A small actuator turns a test needle about its own axis, and this part joins the two. Depths count from the actuator's face. Its 6 mm shaft is 12 mm long, with a flat 0.5 mm deep from 4 mm to the end, and a fixed rubber ring 3 mm thick surrounds it. The needle's insulated receptacle is 2.4 mm in diameter and 24 mm long, and its collar must rest 77 mm from the face. A 3 mm signal lead enters from the side through an M6 gland whose thread is 4 mm long, and its wire runs on to the receptacle. Torque peaks at 0.8 N m. All this hangs at the end of a light arm, and the needle works between closely spaced contacts. Output is 40 a year.

The nose has to be slim and the shaft end needs room for a gland, so the part is turned from bar: a 30 mm head, 18 mm high, that steps down to a nozzle tapering to 3.5 mm. At the tip only 0.5 mm of wall is left around the receptacle, which is why I use stainless steel, and 303 because it cuts well. It weighs about 0.13 kg.

The head starts 0.5 mm clear of the rubber ring, so 8.5 mm of shaft goes in. An M3 set screw bears on the flat, 8 mm from the actuator. The gland's hole begins level with the shaft's end, and a 3.2 mm bore leads the wire down to the receptacle.

The part in FreeCAD (millimetres):

```python
"""Probe head. z = 0 is its top face; the needle is toward +z."""

import math
import FreeCAD as App
import Part
from FreeCAD import Vector

PITCH = {2: 0.4, 2.5: 0.45, 3: 0.5, 4: 0.7, 5: 0.8, 6: 1, 8: 1.25}
DRILL_POINT = 118
GLUE_GAP = 0.05
TOOL_SPAN = (-12, 48)
SEAM = 3
ACTUATOR_SHAFT = (6, 12)
PROBE_HEAD = (30, 18)
NOZZLE_END = 125
RECEPTACLE = (2.4, 24)
SIGNAL_WAY = 3.2
X = Vector(1, 0, 0)
Z = Vector(0, 0, 1)


def core(m):
    return round(m - PITCH[m], 2)


def turned(*points):
    """Revolves an outline of (diameter, z) points about z."""
    corners = [Vector(d / 2, 0, z) for d, z in points]
    profile = Part.Face(Part.makePolygon(corners + corners[:1]))
    return profile.revolve(Vector(0, 0, 0), Z, 360)


def drill(place, way, d, depth):
    """A hole's cutter from a place along a way, begun 1 mm outside the part."""
    return Part.makeCylinder(d / 2, depth + 1, place - way, way)


PROBE_GLAND = Vector(-PROBE_HEAD[0] / 2, 0, 11)
PROBE_SET = Vector(PROBE_HEAD[0] / 2, 0, 4.5)
PROBE_TOP = TOOL_SPAN[1] + SEAM + 0.5

(d, high), length = PROBE_HEAD, NOZZLE_END - PROBE_TOP
head = turned((0, 0), (d - 2, 0), (d, 1), (d, high - 1), (d - 2, high), (18, high), (18, high + 9), (15, high + 12), (9, high + 12), (5.5, length - 1), (3.5, length), (0, length))
head = head.cut(drill(Vector(0, 0, length), -Z, RECEPTACLE[0] + GLUE_GAP, RECEPTACLE[1]))
for bore, depth in ((ACTUATOR_SHAFT[0] + GLUE_GAP, high - 3), (SIGNAL_WAY, length - RECEPTACLE[1])):  # the second takes the wire to the needle
    head = head.cut(turned((0, 0), (bore, 0), (bore, depth), (0, depth + bore / 2 / math.tan(math.radians(DRILL_POINT / 2)))))
head = head.cut(drill(PROBE_GLAND, X, 6, 6))
head = head.cut(drill(PROBE_GLAND, X, core(6), d / 2))
head = head.cut(drill(PROBE_SET, -X, 3, d / 2))

result = head.removeSplitter()
Part.show(result)
```
